Inside a robot's forearm three shafts turn one within another. This is the middle one, which carries a motor's torque to the wrist.

- Each end enters a socket with an involute spline of module 1, 23 teeth, 16 mm deep. Its teeth have a gear's proportions: 20° pressure angle and full depth. The socket floors are 913 mm apart and the sockets are fixed along the axis.
- It turns inside a tube of 32 mm bore and around a 15 mm shaft, each at its own speed. Thin plain bushes at mid-length will be made to suit.
- 10 N m at peak, up to 3,000 rpm, both ways.
- It must slide out lengthwise when the wrist is taken off, and tolerate small length errors.
- Greased, otherwise dry. 300 a year.

The sockets set the outside: 23 teeth of module 1 have a 25 mm tip circle, so precision tube of 25 mm needs no turning along its length. A 17 mm bore leaves 1 mm round the inner shaft for a bush. The steel is C45, for the spline flanks.

A tube this long must not whirl. At 912 mm, held only at its ends, its first critical speed is about 4,400 rpm, above the 3,000 it runs at; the bush adds margin.

Behind each 16 mm spline a relief is turned to 20.3 mm, just under the tooth roots, so that the hob runs out freely. This is the weakest section, and 10 N m gives only 12 MPa of shear there. The shaft is 1 mm shorter than the space between the floors. It floats 0.5 mm each way, and the sockets themselves keep it in place.

The model, in build123d:

```python
"""A5 shaft, the middle one of the three. It lies along z, from -126 at the motor's end to 786 at the wrist's."""

import math
from build123d import *

CUT = Mode.SUBTRACT


def polar(radius, angle):
    return radius * math.cos(math.radians(angle)), radius * math.sin(math.radians(angle))


def rectangle(x0, x1, y0, y1, radius=0):
    return [(x0, y0, radius), (x1, y0, radius), (x1, y1, radius), (x0, y1, radius)]


def outline(corners):
    """A sketch through corners (x, y) or (x, y, radius)."""
    with BuildSketch() as sketch:
        Polygon(*[corner[:2] for corner in corners], align=None)
        for x, y, *radius in corners:
            if any(radius):
                fillet(sketch.vertices().sort_by_distance((x, y, 0))[0], radius[0])
    return sketch.sketch


def slab(shape, z0, z1, at=Plane.XY, mode=Mode.ADD, taper=0):
    """Extrudes corners or a sketch from z0 to z1 above a plane."""
    sketch = outline(shape) if isinstance(shape, list) else shape
    extrude(at.offset(z0) * sketch, z1 - z0, taper=taper, mode=mode)


def turned(profile, at=Plane.XY, mode=Mode.ADD):
    """Revolves corners (radius, z) about a plane's normal."""
    sketch = Plane(at.origin, x_dir=at.x_dir, z_dir=-at.y_dir) * outline(profile)
    revolve(sketch, Axis(at.origin, at.z_dir), mode=mode)


def disc(d, z0, z1, at=Plane.XY, mode=Mode.ADD, bore=0):
    turned(rectangle(bore / 2, d / 2, z0, z1), at, mode)


BACKLASH = 0.2


def spur_gear(module, teeth, backlash=BACKLASH, clearance=0):
    """A sketch of involute teeth; one points along +x. clearance moves tip and root outward."""
    base, root, tip = module * teeth / 2 * math.cos(math.radians(20)), module * (teeth / 2 - 1.25) + clearance, module * (teeth / 2 + 1) + clearance

    def half(radius):
        rolled = math.acos(min(base / radius, 1))
        return math.degrees((math.pi / 2 - backlash / module) / teeth + math.tan(math.radians(20)) - math.radians(20) - math.tan(rolled) + rolled)

    foot = max(base, root)
    radii = [foot + (tip - foot) * k / 4 for k in range(5)]
    with BuildSketch() as sketch:
        with BuildLine():
            for k in range(teeth):
                at, after = 360 * k / teeth, 360 * (k + 1) / teeth
                for side in (-1, 1):
                    if root < base:
                        Line(polar(root, at + side * half(base)), polar(base, at + side * half(base)))
                    Spline(*[polar(r, at + side * half(r)) for r in radii])
                ThreePointArc(polar(tip, at - half(tip)), polar(tip, at), polar(tip, at + half(tip)))
                ThreePointArc(polar(root, at + half(foot)), polar(root, (at + after) / 2), polar(root, after - half(foot)))
        make_face()
    return sketch.sketch


SHAFTS = {"A4": (40, 32, -92, 724), "A5": (25, 17, -126, 786), "A6": (15, 0, -145.5, 812)}
SPLINE_LENGTH, SPLINE_RELIEF, SPLINE_PLAY = 16, (2.35, 12), 0.03  # greased involute splines of module 1; the relief's depth and length; play between the flanks
axis = "A5"

d, bore, start, end = SHAFTS[axis]
teeth, neck = spur_gear(1, d - 2, SPLINE_PLAY), SPLINE_LENGTH + SPLINE_RELIEF[1]
with BuildPart() as part:
    disc(d, start + neck, end - neck)
    disc(d - 2 * SPLINE_RELIEF[0], start + SPLINE_LENGTH, end - SPLINE_LENGTH)
    for z in (start, end - SPLINE_LENGTH):
        slab(teeth, z, z + SPLINE_LENGTH)
    if bore:
        disc(bore, start, end, mode=CUT)

result = part.part
```
